A dry housing on the rear of an etching machine holds a gearmotor and 100 V terminals. It needs a deck that keeps drips out and bears the column of the emergency stop.

Measure from the housing's left outer face and from the outer face of the tank's rear wall.

- Cover both PVC sides, outer faces 420 mm apart, and the rear cover, whose outer face is 148 mm from the wall. The wall has a groove 2 mm deep for the deck.
- Bear a PVC column, about 1 kg with its button, which is struck by hand. It stands at the left end, 95 mm wide. Its hollow spans 10 to 85 mm from the left and 17 to 102 mm from the wall.
- Let the button's 4.8 mm cable down from that hollow.
- Take a cable gland, thread M12 x 1.5 and 8 mm long, at 298.5 mm from the left and 20 mm from the wall.
- Ferric chloride may drip on it. Sixty a year.

Drips of ferric chloride and welded PVC neighbours both call for PVC, so the deck is routed from 8 mm sheet. The thickness suits the gland: its 8 mm thread engages over its full length in a tapped hole, without a nut below.

One plate of 420 x 150 mm covers the housing. Of its depth, 2 mm sit in the wall's groove, and the other 148 mm reach over the top edge of the rear cover. The joints with the sides and the cover thus lie under the deck instead of opening upward.

The button's cable passes through an opening 75 mm square with 3 mm corners. It is as wide as the column's hollow and lies wholly inside it, 18 to 93 mm from the wall, so the column roofs it against drips.

The column's left side stands directly above the housing's side, which takes its share of a blow on the button. The right side stands on the deck beside the opening.

CAD program (FreeCAD, mm):

```python
"""Housing deck; y = 0 is its edge in the wall's groove, 2 mm inside the wall's outer face."""

import FreeCAD as App
import Part
from FreeCAD import Vector

WALL, PANE, THIN = 10, 8, 5  # rigid PVC sheet
CORNER = 3
HOUSED = 2
SMALL_GLAND = (12, 1.5)
DEPTH = 400
CHAMBER_X0, CHAMBER_L = 128, 278
CHAMBER_X1 = CHAMBER_X0 + CHAMBER_L
SPRAY_X1 = CHAMBER_X1 - WALL
LEDGE = 20
LID_LEAD_X = SPRAY_X1 + THIN / 2
DECK_GLAND_Y = DEPTH + LEDGE
SHELF_W = 100
COLUMN_W = 95
HOUSING_L = 420
HOUSING_D = 150
HOUSING_Y = DEPTH - HOUSED

deck = Part.makeBox(HOUSING_L, HOUSING_D, PANE)

opening = Part.makeBox(COLUMN_W - 2 * WALL, COLUMN_W - LEDGE, PANE, Vector(WALL, LEDGE, 0))
uprights = [e for e in opening.Edges if e.BoundBox.ZLength > PANE / 2]
opening = opening.makeFillet(CORNER, uprights)

gland = Part.makeCylinder(
    SMALL_GLAND[0] / 2, PANE, Vector(LID_LEAD_X - SHELF_W, DECK_GLAND_Y - HOUSING_Y, 0)
)  # lead of the lid switch

result = deck.cut(opening).cut(gland)
Part.show(result)
```
